A drone's camera gimbal needs an arm from its roll motor to its yaw motor. The datum is the roll axis at the front face of the roll motor, which is 19 mm across with two M1.6 threads 4.4 mm to either side. The yaw axis is upright, 24 mm forward. Its motor, 14 mm across and 8 mm high, hangs from a seat 22.4 mm above the datum on the same screw pattern.

Roll must end at 33° each way in a groove 8 mm behind the datum, 12.2 mm from the axis, 1.6 mm deep, whose ends lie 38.8° from upright. Yaw must end at 33° too, against a lug on the fork below, 24° wide, centred toward the roll motor, 7.7 to 8.9 mm from the yaw axis and up to 17.2 mm above the datum. Flat leads pass through 3 mm bores in both motors. Nylon bushes in the arm's own 3 mm holes keep them off the metal and centre both motors. A round cap covers the leads in front of the roll motor; its four 1.7 mm pegs stand on a circle of 12.2 mm, at 45° to the line of the screws. The arm carries at most 80 g. We need 20,000 a year.

Eighty grams at 24 mm is only 19 N·mm, so strength does not decide here. The arm must be stiff, or the motors will chase its vibration. Die-cast A380 gives that with both motor seats in one piece; the holes are drilled afterwards.

A disc of 21 mm, 2 mm thick, bolts to the roll motor. From it a neck rises to a beam 9 mm wide, with two gussets below, and the beam ends in a cup of 18.4 mm round the yaw motor. The cup's wall is about 1.6 mm and so is its roof, which the motor hangs from.

The stops are cast in. A 2.4 mm peg reaches back 9.2 mm into the groove, and a notch of 90° in the cup's rim leaves the 24° lug its 66°. A hole through the beam and a channel under it lead the flat leads from one motor to the other.

The model, in FreeCAD:

```python
"""Roll arm."""

import math
import FreeCAD as App
import Part
from FreeCAD import Vector

DRAFT = 1
CAST_DRAFT = 2
SMALL_CLEAR = 1.8
YAW_Y = -99
CARRIER_Y = -62.5
CARRIER_T = 4.5
GIMBAL_MOTOR_D = 14
GIMBAL_MOTOR_H = 8
GIMBAL_MOTOR_BORE, GIMBAL_MOTOR_HOLES = 3, [(4.4, 0), (-4.4, 0)]
YAW_RANGE = (-33, 33)
ROLL_PEG_D = 2.4
ROLL_PEG_AT = 12.2
YAW_LUG_SWEEP = 24
STOP_DEPTH = 1.2
ROLL_DISC_D, ROLL_DISC_T, ROLL_BEAM = 21, 2, (9, 16, 22)  # beam: width, underside, and the height that its sloping top is set from
YAW_CUP_D, YAW_CUP_TOP, GIMBAL_FLOOR = 18.4, 24, 1.6
ROLL_ARM_Y = CARRIER_Y - CARRIER_T - GIMBAL_MOTOR_H
CAP_PEG_CIRCLE = 12.2
BEAM_HOLE_Y = -8
UP, FRONT = Vector(0, 0, 1), Vector(0, -1, 0)
FAR = 200


def tan(degrees):
    return math.tan(math.radians(degrees))


def polar(radius, degrees):
    return radius * math.cos(math.radians(degrees)), radius * math.sin(math.radians(degrees))


def sketch(outline):
    """A closed wire through corners of (x, y, z) or (x, y, z, radius), with its corners rounded."""
    corners = [(Vector(*c[:3]), c[3] if len(c) > 3 else 0) for c in outline]
    turns = []
    for k, (point, radius) in enumerate(corners):
        if radius:
            come = (point - corners[k - 1][0]).normalize()
            go = (corners[(k + 1) % len(corners)][0] - point).normalize()
            turn = come.getAngle(go)
            reach, bulge = radius * math.tan(turn / 2), radius / math.cos(turn / 2) - radius
            turns.append([point - come * reach, point + (go - come).normalize() * bulge, point + go * reach])
        else:
            turns.append([point])
    edges = []
    for this, following in zip(turns, turns[1:] + turns[:1]):
        if len(this) > 1:
            edges.append(Part.Arc(*this).toShape())
        edges.append(Part.LineSegment(this[-1], following[0]).toShape())
    return Part.Wire(edges)


def span(x0, x1, y0, y1, z, radius=0.0, inset=0.0):
    """A level rectangle at height z, moved inward by inset."""
    x0, x1, y0, y1 = x0 + inset, x1 - inset, y0 + inset, y1 - inset
    radius = radius - inset if radius else 0
    return sketch([(x1, y0, z, radius), (x1, y1, z, radius), (x0, y1, z, radius), (x0, y0, z, radius)])


def tower(levels):
    """Straight faces between outlines."""
    return Part.makeLoft(levels, True, True)


def side_profile(outline):
    """An outline of (y, z) or (y, z, radius), extruded far to both sides."""
    return Part.Face(sketch([(-FAR, *corner) for corner in outline])).extrude(Vector(2 * FAR, 0, 0))


YAW_AT = YAW_Y - ROLL_ARM_Y  # the yaw axis on the roll arm
YAW_HOLES = [(u, YAW_AT + v) for u, v in GIMBAL_MOTOR_HOLES]
CAP_PEGS = [polar(CAP_PEG_CIRCLE / 2, 45 + 90 * k) for k in range(4)]


def roll_plate_front(z):
    """The disc's front face leans, for draft."""
    return -ROLL_DISC_T - z * tan(DRAFT)


ROLL_NECK = [(ROLL_BEAM[0] / 2 + 2, 0), (ROLL_BEAM[0] / 2, ROLL_BEAM[1])]


def roll_arm_rooms():
    under = ROLL_BEAM[1]
    radius, height = (GIMBAL_MOTOR_D + 1.2) / 2, YAW_CUP_TOP - GIMBAL_FLOOR - under
    motor = Part.makeCone(radius, radius - height * tan(4), height, Vector(0, YAW_AT, under))
    channel = tower([span(-2.4, 2.4, YAW_AT + 5, -3.6, under + rise, 1, rise * tan(8)) for rise in (0, 2)])  # the lead's channel
    return [motor, channel]


def yaw_notch():
    """Its ends stop the fork's lug."""
    reach = YAW_RANGE[1] + YAW_LUG_SWEEP / 2
    base, height = Vector(0, YAW_AT, ROLL_BEAM[1]), STOP_DEPTH + 0.2
    notch = Part.makeCylinder(YAW_CUP_D / 2 + 0.3, height, base, UP, 2 * reach)
    notch.rotate(base, UP, 90 - reach)
    return notch.cut(Part.makeCylinder(GIMBAL_MOTOR_D / 2, height, base))


def roll_arm_casting():
    width, under, top = ROLL_BEAM
    disc = Part.makeCylinder(ROLL_DISC_D / 2, 4, Vector(0, 0, 0), FRONT)
    outline = [(x, 0, z) for x, z in ROLL_NECK] + [(-x, 0, z) for x, z in reversed(ROLL_NECK)]
    neck = Part.Face(sketch(outline)).extrude(FRONT * 4)
    plate = disc.fuse(neck).common(side_profile([
        (0, -FAR), (0, under), (roll_plate_front(under), under), (roll_plate_front(-ROLL_DISC_D), -ROLL_DISC_D)]))

    beam = tower([span(-width / 2, width / 2, YAW_AT, 0, z, 0, (z - under) * tan(CAST_DRAFT + 1)) for z in (under, YAW_CUP_TOP)])
    beam = beam.common(side_profile([
        (1, under), (1, top - 3), (-7, top - 2, 4), (-13, YAW_CUP_TOP - 0.8, 4), (YAW_AT, YAW_CUP_TOP - 0.8), (YAW_AT, under)]))

    gussets = []
    for side in (1, -1):  # gussets under the beam
        levels = []
        for z, front, more in ((under - 6.5, -1.9, 0), (under, -6, 0.25)):
            x0, x1 = sorted((side * (2.7 - more), side * (width / 2 - 0.3 + more)))
            levels.append(span(x0, x1, front, -1, z))
        gussets.append(tower(levels))

    cup = Part.makeCone(YAW_CUP_D / 2, YAW_CUP_D / 2 - 0.25, YAW_CUP_TOP - under, Vector(0, YAW_AT, under))
    cup = cup.makeFillet(0.6, [e for e in cup.Edges if e.CenterOfMass.z > YAW_CUP_TOP - 0.1])

    length = GIMBAL_MOTOR_H + STOP_DEPTH + 0.5
    peg = Part.makeCone(ROLL_PEG_D / 2, ROLL_PEG_D / 2 + length * tan(CAST_DRAFT), length,
                        Vector(0, GIMBAL_MOTOR_H + STOP_DEPTH, ROLL_PEG_AT), FRONT)

    arm = plate
    for piece in [beam, *gussets, cup, peg]:
        arm = arm.fuse(piece).removeSplitter()
    for room in [*roll_arm_rooms(), yaw_notch()]:
        arm = arm.cut(room)
    return arm.removeSplitter()


arm = roll_arm_casting()
holes = [Part.makeCylinder(SMALL_CLEAR / 2, YAW_CUP_TOP, Vector(x, y, 0)) for x, y in YAW_HOLES]
holes += [Part.makeCylinder(GIMBAL_MOTOR_BORE / 2, YAW_CUP_TOP - ROLL_BEAM[1], Vector(0, y, ROLL_BEAM[1])) for y in (YAW_AT, BEAM_HOLE_Y)]
holes += [Part.makeCylinder(SMALL_CLEAR / 2, 4, Vector(x, 1, z), FRONT) for x, z in GIMBAL_MOTOR_HOLES + CAP_PEGS]
holes.append(Part.makeCylinder(GIMBAL_MOTOR_BORE / 2, 4, Vector(0, 1, 0), FRONT))
for hole in holes:
    arm = arm.cut(hole)

result = arm.removeSplitter()
Part.show(result)
```
